- Lower deck of a six-rotor drone's hub; 60 a year.
- Positions in mm from its centre, nose +x. The shell leaves 390 across.
- Arm roots at 30° and every 60°: M4 at radii 123 and 171, 12.5 either side of the axis; 4 mm dowels on the axis at both radii. Their seats end at 176.
- Leg sockets: rounded necks 31 × 43 (long in y) at (±85, ±124.2); M4 at x ±64 and ±106, y ±109.7 and ±133.7.
- Load cradle: M4 with washers at (±85, ±88), 340 N down in all in a 3 g landing.
- M3: board (±35.4, ±35.4); belly (±45, ±128); converters (130 and 156, ±15); rangefinder (±12, 147); fuse holder, 28 × 68, (−100, ±28).
- Battery sockets 14 × 30 at (−148, ±24), M3 19.5 either side in y.
- Antennas: M6 at (±46, −166).
- One arm brings 65 N m, shared with a deck 48 higher. Salt air.

The arm's moment reaches this deck as a force in its own plane: 65 N m over 48 mm is 1.35 kN. If the joint slips, the two dowels bear before the four M4 screws, since their holes have 0.1 mm of play and the screws' 0.5. That is 677 N each, which on 2 mm of 6061 is 85 MPa in bearing, against a yield of about 275 in the T6 temper. So 2 mm sheet is enough, laser cut and anodised against salt.

The outline is a twelve-sided figure, 354 mm across flats, with a flat square to each arm just beyond the root's seat. Five windows save mass. The front one runs out to radius 122. The four diagonal ones stop at 102, about 17 mm short of the cradle's screws, so their washers have full seats. The rear stays solid under the fuse holder.

The dowel holes are drilled in a jig after cutting, at 4.1 mm, because they aim the arms. Their play over 48 mm lets a rotor 555 mm away shift by about 1.2 mm.

CAD program (CadQuery, mm):

```python
"""Lower plate."""

import math
import cadquery as cq


def sin(degrees):
    return math.sin(math.radians(degrees))


def cos(degrees):
    return math.cos(math.radians(degrees))


def tan(degrees):
    return math.tan(math.radians(degrees))


def polar(radius, count, start=0):
    return [(radius * cos(start + 360 * k / count), radius * sin(start + 360 * k / count)) for k in range(count)]


def four(x, y):
    return [(x, y), (-x, y), (-x, -y), (x, -y)]


CLEAR = {3: 3.4, 4: 4.5}  # ISO 273 medium holes
ARM_HEIGHT = 540
AZIMUTHS = [30 + 60 * k for k in range(6)]
PLATE_GAP, PLATE_T, PLATE_APOTHEM = 46, 2, 177
DECK = PLATE_GAP / 2 + PLATE_T
WINDOW_START, WINDOW_NECK, LONG_WINDOW, SHORT_WINDOW = 62, 20, 122, 102  # the short ones leave the hanger screws their seats
CENTRE_HOLE = 60
FOLD_RADIUS = 262
SADDLE_XS = (-139, -91)
SADDLE_SCREW_Y = 12.5
DOWEL_HOLE = 4.1
BELLY_POSTS = four(45, 128)
WHIPS = [(46, -166), (-46, -166)]
RANGER_AT = (0, 147)
RANGER_SCREW_X = 12
BOARD_POSTS = polar(50, 4, 45)
FUSE_AT = (-100, 0)
FUSE_SCREWS = [(0, -28), (0, 28)]
INLETS, INLET_BODY, INLET_SCREW_X = [(-148, 24), (-148, -24)], (30, 14), 19.5  # battery sockets
CONVERTERS = [(143, 15), (143, -15)]
UNIT_SCREW_X = 13
SKID_Y = 310
SKID_Z = 14
LEG_X = 85
SPLAY = 20
LEG_RUN = (ARM_HEIGHT - DECK - SKID_Z) / cos(SPLAY)
LEG_TOP_Y = SKID_Y - LEG_RUN * sin(SPLAY)
LEG_BOLTS = [(x, y - 6) for x, y in four(21, 12)]
LEG_PILOT, LEG_PILOT_Y, LEG_PILOT_PLAY = (43, 31), -3.5, 0.4
HANGER_X = 85
HANGER_IN = 82
HANGER_OUT = 94
HANGER_SCREW_Y = (HANGER_IN + HANGER_OUT) / 2


def seat(x, y, angle=0):
    return cq.Location((x, y, 0), (0, 0, 1), angle)


def on_plan(places, points):
    """Where points of each place fall on the hub's plan."""
    return [(place * cq.Location((x, y, 0))).toTuple()[0][:2] for place in places for x, y in points]


SPOKES = [seat(FOLD_RADIUS * cos(azimuth), FOLD_RADIUS * sin(azimuth), azimuth) for azimuth in AZIMUTHS]
LEG_SEATS = [seat(x, y, 0 if y > 0 else 180) for x, y in four(LEG_X, LEG_TOP_Y)]
INLET_SEATS = [seat(x, y, 90) for x, y in INLETS]  # both have their plus pole to the left
ROOT_SCREWS = [(x, y) for x in SADDLE_XS for y in (-SADDLE_SCREW_Y, SADDLE_SCREW_Y)]
ROOT_HOLES = on_plan(SPOKES, ROOT_SCREWS)
DOWEL_HOLES = on_plan(SPOKES, [(x, 0) for x in SADDLE_XS])
LEG_HOLES = on_plan(LEG_SEATS, LEG_BOLTS)
HANGER_HOLES = four(HANGER_X, HANGER_SCREW_Y)


def pairs(centres, half):
    return [(x + side * half, y) for x, y in centres for side in (-1, 1)]


INLET_HOLES, CONVERTER_HOLES = on_plan(INLET_SEATS, pairs([(0, 0)], INLET_SCREW_X)), pairs(CONVERTERS, UNIT_SCREW_X)
FUSE_HOLES = on_plan([seat(*FUSE_AT)], FUSE_SCREWS)
RANGER_HOLES = pairs([RANGER_AT], RANGER_SCREW_X)


def window(reach):
    half = WINDOW_NECK / 2 + (reach - WINDOW_START) * tan(30)
    return (
        cq.Workplane("XY")
        .polyline([(WINDOW_START, -WINDOW_NECK / 2), (reach, -half), (reach, half), (WINDOW_START, WINDOW_NECK / 2)])
        .close()
        .extrude(PLATE_T)
        .edges("|Z")
        .fillet(8)
    )


def plate_blank():
    plate = (
        cq.Workplane("XY")
        .polygon(12, 2 * PLATE_APOTHEM / cos(15))
        .extrude(PLATE_T)
        .rotate((0, 0, 0), (0, 0, 1), 15)
        .edges("|Z")
        .fillet(20)
        .cut(window(LONG_WINDOW))
    )
    for angle in (60, 120, 240, 300):
        plate = plate.cut(window(SHORT_WINDOW).rotate((0, 0, 0), (0, 0, 1), angle))
    return plate


def lower_plate_blank():
    inlets = (
        cq.Workplane("XY")
        .pushPoints(INLETS)
        .rect(INLET_BODY[1] + 0.6, INLET_BODY[0] + 0.6)
        .extrude(PLATE_T)
        .edges("|Z")
        .fillet(2)
    )
    return (
        plate_blank()
        .cut(inlets)
        .faces(">Z")
        .workplane(origin=(0, 0, 0))
        .hole(CENTRE_HOLE)
        .pushPoints(ROOT_HOLES + LEG_HOLES + HANGER_HOLES)
        .hole(CLEAR[4])
        .pushPoints(BOARD_POSTS + BELLY_POSTS + INLET_HOLES + CONVERTER_HOLES + FUSE_HOLES + RANGER_HOLES)
        .hole(CLEAR[3])
        .pushPoints(WHIPS)
        .hole(6.5)
        .pushPoints(on_plan(LEG_SEATS, [(0, LEG_PILOT_Y)]))
        .slot2D(LEG_PILOT[0] + LEG_PILOT_PLAY, LEG_PILOT[1] + LEG_PILOT_PLAY, 90)
        .cutThruAll()
    )


result = lower_plate_blank().pushPoints(DOWEL_HOLES).hole(DOWEL_HOLE)
```
